- Needed: 1,000 a year, for the base axis of a heavy robot arm.
- The part turns with the column and pushes a stop pin, which stands 298 mm from the axis, in either direction.
- Datum: the underside of the reducer's flange, z = 0, up positive; angles from the pin's side.
- It hangs under that flange, which is 245 in radius, by four of the ring's M16 screws at radius 228, at ±10 and ±30 degrees. The reducer's body inside has a radius of 212.
- It sweeps through a housing that is open from z = -46 to +26 and out to radius 341.
- Load: 41 kN along the circle at radius 298, both ways. A rare overrun averages an estimated 340 kN, after which the part may be renewed.
- Dusty surroundings.

An arc-shaped foot under four screws has to grow into a deep nose further out. Milled from solid, most of the block would become chips, so at this volume it is sand cast in ductile iron. Only the seat is milled, and the holes are drilled and spot-faced.

The foot is 23 thick and spans radius 213 to 252, just clear of the reducer's body. Outside the flange there is height to spare, so the web rises 11 above the seat and becomes 34 deep. It is 80 wide at radius 258 and narrows toward the nose as the moment falls. The worst place is near radius 275, where it is 56 wide: 41 kN x 23 mm / 17,800 mm³ = 53 MPa.

The nose is a disc of 54 across and 56 wide, whose two nearly flat sides meet the stop. Its rounded edges reach radius 326, so 15 mm stay free in the housing. An overrun can take the web past yield, which the brief allows.

CAD program (build123d, mm):

```python
"""Stop lug."""

import math
from typing import NamedTuple
from build123d import *

class Holes(NamedTuple):
    """Equal holes at points of a plane whose z points out of the metal."""
    plane: Plane
    points: list
    d: float
    depth: float
    kind: str = "through"  # or blind, tapped, reamed
    fine: float = 0  # pitch of a fine thread
    counterbore: tuple = ()  # diameter, depth
    countersink: float = 0
    flat: bool = False  # cut by a flat-bottom drill

    @property
    def pitch(self):
        return self.fine or COARSE[self.d]

    @property
    def drill(self):
        return {"tapped": lambda: round(self.d - self.pitch, 2), "reamed": lambda: self.d - (0.25 if self.d > 6 else 0.1)}.get(self.kind, lambda: self.d)()

    @property
    def drill_depth(self):
        return self.depth + (2 * self.pitch if self.kind == "tapped" else 2 if self.kind == "reamed" else 0)

    @property
    def point_depth(self):
        return self.drill_depth + (0 if self.flat else 0.3 * self.drill)

    def places(self, lift=0):
        return [self.plane.location * Pos(x, y, lift) for x, y in self.points]


class Reducer(NamedTuple):
    """A sealed cycloidal reducer; its output face is z = 0 and its input lies toward +z."""
    length: float
    carrier_r: float
    bearing: float  # section of the main bearings
    front_r: float
    flange_r: float
    flange: tuple  # from, to
    rear_r: float
    spigot_r: float
    case_bolts: tuple  # size, points
    carrier_bolts: tuple
    input_r: float
    ratio: float
    rated: float  # N m
    tilting: float  # N m that its main bearings carry
    plugs: tuple  # angles of its oil filler and drain
    kg: tuple  # case, carrier, one disc, one bearing, input


def polar(r, angle, centre=(0, 0)):
    return centre[0] + r * math.cos(math.radians(angle)), centre[1] + r * math.sin(math.radians(angle))


def ring(r, count, start=0):
    return [polar(r, start + 360 * k / count) for k in range(count)]


def face(origin, normal):
    """A plane that looks along normal; its x is the piece's x, or the piece's z on an end face."""
    return Plane(origin, x_dir=(0, 0, 1) if abs(normal[0]) == 1 else (1, 0, 0), z_dir=normal)


LEFT = (0, 1, 0)
DOWN = (0, 0, -1)
COARSE = {3: 0.5, 4: 0.7, 5: 0.8, 6: 1, 8: 1.25, 10: 1.5, 12: 1.75, 16: 2, 20: 2.5}
CLEAR = {3: 3.4, 4: 4.5, 5: 5.5, 6: 6.6, 8: 9, 10: 11, 12: 13.5, 16: 17.5, 20: 22}  # ISO 273, medium
SINK = {6: 11, 8: 15, 10: 18, 12: 20, 16: 26, 20: 33}
WRIST_BOLTS = ring(109, 12, 15)
REDUCERS = {
    "A1": Reducer(138, 180, 20, 212, 245, (43, 126), 210, 100, (16, ring(228, 18, 10)), (16, ring(145, 12, 15)), 45, 64, 4900, 20000, (80, 140), (39.1, 74.9, 14.5, 2.6, 4.3)),
    "A2": Reducer(145, 144, 20, 172, 198, (45, 85), 172, 50, (12, ring(184, 16, 11.25)), (20, ring(74, 12, 15)), 26, 265, 7000, 14000, (247.5, 67.5), (19.6, 45.5, 9.6, 2.1, 2.5)),
    "A3": Reducer(125, 120, 17, 145, 174, (6, 40), 145, 50, (10, ring(160, 16, 11.25)), (16, ring(72, 12, 15)), 26, 250, 4900, 9000, (270, 90), (14.7, 26.5, 5.3, 1.3, 4.2)),
    "A4": Reducer(84, 82, 12, 100, 119, (35, 72), 97, 36, (10, WRIST_BOLTS), (10, ring(80, 12, 15)), 26, 60, 1400, 2500, (0, 180), (5.5, 9.3, 1.7, 0.6, 1.1)),
    "A5": Reducer(70, 74, 9, 90, 108, (40, 60), 88, 36, (8, ring(99, 12, 15)), (12, ring(59, 12, 195)[2:-2]), 26, 65, 1400, 1500, (270, 90), (3.6, 5.2, 1.0, 0.2, 1.2)),
    "A6": Reducer(62, 68, 8, 84, 105, (16, 44), 82, 25, (8, ring(94, 12, 15)), (10, ring(39, 10, 18)), 14, 155, 800, 1100, (0, 180), (4.1, 4.6, 0.8, 0.2, 0.4)),
}
A1, A2, A3, A4, A5, A6 = REDUCERS.values()
LUG_T, LUG_R, LUG_HALF_ANGLE, LUG_NOSE = 23, (213, 252), 34, (298, 27, 56)  # nose: centre, radius, width
LUG_WEB, LUG_CREST = [(240, 62), (258, 40), (278, 26), (294, 24)], 11  # half of the gusset that carries the nose, and its height over the seat


def outline(plane, points, radius=0):
    with BuildSketch(plane) as sketch:
        with BuildLine():
            Polyline(*points, close=True)
        make_face()
        if radius:
            fillet(sketch.vertices(), radius)
    return sketch.sketch


def chamfered(profile):
    """A profile of (r, z) corners; a third number breaks that corner by so much."""
    points = []
    for before, here, after in zip(profile[-1:] + profile[:-1], profile, profile[1:] + profile[:1]):
        if len(here) == 2:
            points.append(here)
            continue
        for other in (before, after):
            share = here[2] / math.dist(here[:2], other[:2])
            points.append((here[0] + (other[0] - here[0]) * share, here[1] + (other[1] - here[1]) * share))
    return points


def turned(profile, plane=Plane.XY):
    """A profile of (r, z) corners revolved about the plane's z."""
    with BuildPart() as part:
        revolve(outline(Plane(plane.origin, plane.x_dir, -plane.y_dir), chamfered(profile)), Axis(plane.origin, plane.z_dir))
    return part.part


def rod(plane, r, start, end, end_r=None):
    """A cylinder, or a cone, along the plane's z."""
    if end_r is None:
        return Solid.make_cylinder(r, abs(end - start), plane.offset(min(start, end)))
    return turned([(0, start), (r, start), (end_r, end), (0, end)], plane)


def drill(*patterns):
    """Cuts the holes from the part that is being built; threads are plain, at their major diameter."""
    tools = []
    for h in patterns:
        profile = [(0, 0.5), (h.d / 2, 0.5)]
        if h.counterbore:
            profile = [(0, 0.5), (h.counterbore[0] / 2, 0.5), (h.counterbore[0] / 2, -h.counterbore[1]), (h.d / 2, -h.counterbore[1])]
        if h.countersink:
            profile = [(0, 0.5), (h.countersink / 2 + 0.5, 0.5), (h.d / 2, (h.d - h.countersink) / 2)]
        if h.kind == "through":
            profile += [(h.d / 2, -h.depth - 0.5), (0, -h.depth - 0.5)]
        else:
            profile += [(h.d / 2, -h.depth), (h.drill / 2, -h.depth)] * (h.drill < h.d)
            profile += [(h.drill / 2, -h.drill_depth), (0, -h.point_depth)]
        hole = turned(profile)
        tools += [hole.moved(place) for place in h.places()]
    add(tools, mode=Mode.SUBTRACT)


LUG_BOLTS = Holes(face((0, 0, -LUG_T), DOWN), [p for p in A1.case_bolts[1] if p[0] > 190], CLEAR[16], LUG_T, counterbore=(SINK[16], 2))
LUG_PARTING = -8


def stop_lug_outside(stock=0):
    x, r, width = LUG_NOSE
    with BuildPart() as lug:
        with BuildSketch(Plane.XY.offset(LUG_PARTING), mode=Mode.PRIVATE) as arc:
            Circle(LUG_R[1])
            Circle(LUG_R[0], mode=Mode.SUBTRACT)
            Polygon((0, 0), polar(400, -LUG_HALF_ANGLE), polar(400, LUG_HALF_ANGLE), align=None, mode=Mode.INTERSECT)
        extrude(arc.sketch, stock - LUG_PARTING, taper=2)
        extrude(arc.sketch, -LUG_T - LUG_PARTING, taper=2)
        with BuildPart() as nose:
            add(turned([(0, -width / 2), (r, 1 - width / 2), (r, width / 2 - 1), (0, width / 2)], face((x, 0, LUG_PARTING), LEFT)))
            fillet(nose.edges().filter_by(GeomType.CIRCLE), 5)
        levels = []
        for z in (-LUG_T, LUG_PARTING, LUG_CREST):
            draft = 0.06 * abs(z - LUG_PARTING)
            levels.append(outline(Plane.XY.offset(z), [(x, way * (y - draft)) for way in (1, -1) for x, y in LUG_WEB[::way]]))
        loft(levels, ruled=True)
        add(rod(Plane.XY, LUG_R[1] + 2 - stock, stock, 2 * LUG_CREST, LUG_R[1] + 2 - stock / 2), mode=Mode.SUBTRACT)
    return lug.part


with BuildPart() as lug:
    add(stop_lug_outside())
    drill(LUG_BOLTS)

result = lug.part
```
